- Closes the back of a robot's elbow casing, over a motor and its wiring; removed for service.
- Datum: the middle of the flat joint face, y across and z up, in mm.
- The casing's mouth is 116 wide and 152 high outside, with rounded sides.
- Casing threads: four M4 at y ±42, z ±58.
- Two Ø3 pins stand 3 proud at (46.5, 52.5) and (-46.5, -52.5).
- A 2 mm sealing cord lies in the casing's groove, on an eight-sided line through (±26, ±70) and (±53.5, ±35). It needs a flat land.
- Leads loop up to 17 past the joint, and the motor's tail stands 2 past it.
- The cover may reach 40 behind the joint.
- Washdown to IP67, no outside load but knocks.
- Yearly need: 200.

A shallow lid with a good joint face is wanted, and 200 a year don't pay for a die. I sand cast it in A356 on a flat core, mill the joint face and pin holes, then the screw seats from outside.

It domes back 28 mm with a 4 mm wall, which leaves about 24 mm inside for the 17 mm loops of the leads. The hollow stops 3.8 mm inside the cord's line, so a flat rim covers the whole groove and the lid seats metal on metal.

The screws stand outside the seal, so their holes need no sealing of their own. Their heads sit in Ø9.5 counterbores with 9 mm of metal beneath. The pin holes are Ø3.1 and 3.5 deep: the lid finds its place and still lifts off by hand.

The part in CadQuery (millimetres):

```python
"""Rear cover. The middle of its joint face lies at (489, 0, -20), and it domes toward +x; y is across and z up."""

import math
import cadquery as cq

CLEAR = {3: 3.4, 4: 4.5, 5: 5.5}
DRILL_POINT = 0.3  # height of a drill's point, in diameters
DRAFT = 1.5
COVER_WALL, COVER_RIM = 4, 3.8  # the rim reaches so far inside the seal's line
GROOVE_CORNER = 8
DOWEL_LEAD_IN = 0.3
SLIP_D, SLIP_DEPTH = 3.1, 3.5  # the dowels' holes in the covers
CAP_ROWS = ((485, 58.2, 76.2, 0.85, -20), (493, 57.2, 75, 0.85, -20), (501, 55, 72, 0.83, -20), (509, 50, 66, 0.8, -20), (517, 40, 54, 0.76, -20))
CASING_BACK = 489
CAP_Z = CAP_ROWS[0][4]
REAR_SEAL = ((35, 53.5), (70, 26))
CAP_SCREWS = [(y, CAP_Z + z) for y in (-42, 42) for z in (-58, 58)]
CAP_DOWELS = [(s * 46.5, CAP_Z + s * 52.5) for s in (1, -1)]
CAP_SEAT_X, CAP_SINK_D = 498, 9.5


def turned(*points):
    """A solid of revolution about z, from (radius, z) points."""
    return cq.Workplane("XZ").polyline(points).close().revolve(360, (0, 0), (0, 1))


def drilled(d, depth, lead_in):
    """The room of a blind hole below z = 0, with its lead-in and the drill's point."""
    return turned((0, 0), (d / 2 + lead_in, 0), (d / 2, -lead_in), (d / 2, -depth), (0, -depth - d * DRILL_POINT))


def all_round(points):
    """An outline that is symmetric both ways, from the corners of its first quarter."""
    half = [*points, *((-x, y) for x, y in points[::-1])]
    return half + [(-x, -y) for x, y in half]


def section(x, w, h, full, z=0, lean=0):
    """A rounded section across X. Its top and bottom fall away from the middle by lean, as draft."""
    fall = full * w * math.tan(math.radians(lean))
    quarters = []
    for a, b in ((1, 1), (-1, 1), (-1, -1), (1, -1)):
        points = ((x, a * w, z), (x, a * w, z + b * full * h), (x, a * full * w, z + b * (h - fall)), (x, 0, z + b * h))
        quarters.append(cq.Edge.makeBezier([cq.Vector(*p) for p in points]))
    return cq.Wire.assembleEdges(quarters)


def skin(rows, wall=0, lean=0):
    """The smooth body through rows, or the room inside its wall."""
    inset = []
    for k, (x, w, h, *rest) in enumerate(rows):
        a, b = rows[max(k - 1, 0)], rows[min(k + 1, len(rows) - 1)]
        across, up = (math.hypot(1, (b[i] - a[i]) / (b[0] - a[0])) for i in (1, 2))
        inset.append((x, w - wall * across, h - wall * up, *rest))
    return cq.Workplane(obj=cq.Solid.makeLoft([section(*row, lean=lean) for row in inset]))


def cap_room():
    """The hollow of the rear cover, inside the rim that covers the seal."""
    floor = cq.Plane(origin=(CAP_ROWS[-1][0] - COVER_WALL, 0, CAP_Z), xDir=(0, 0, -1), normal=(1, 0, 0))
    return (
        cq.Workplane(floor)
        .polyline(all_round(REAR_SEAL[::-1]))
        .close()
        .offset2D(-COVER_RIM, "intersection")
        .extrude(-40)
        .edges("|X")
        .fillet(GROOVE_CORNER - COVER_RIM)
        .intersect(skin(CAP_ROWS, COVER_WALL, DRAFT))
    )


behind = cq.Workplane("YZ", origin=(CASING_BACK, 0, CAP_Z)).rect(200, 200).extrude(40)
seats = cq.Workplane("YZ", origin=(CAP_SEAT_X, 0, 0)).pushPoints(CAP_SCREWS)

cap = (
    skin(CAP_ROWS, lean=DRAFT)
    .intersect(behind)
    .cut(cap_room())
    .cut(seats.circle(CAP_SINK_D / 2).extrude(30))
    .cut(seats.circle(CLEAR[4] / 2).extrude(CASING_BACK - CAP_SEAT_X))
)
dowel_hole = drilled(SLIP_D, SLIP_DEPTH, DOWEL_LEAD_IN).rotate((0, 0, 0), (0, 1, 0), -90)
for y, z in CAP_DOWELS:
    cap = cap.cut(dowel_hole.translate((CASING_BACK, y, z)))

result = cap
```
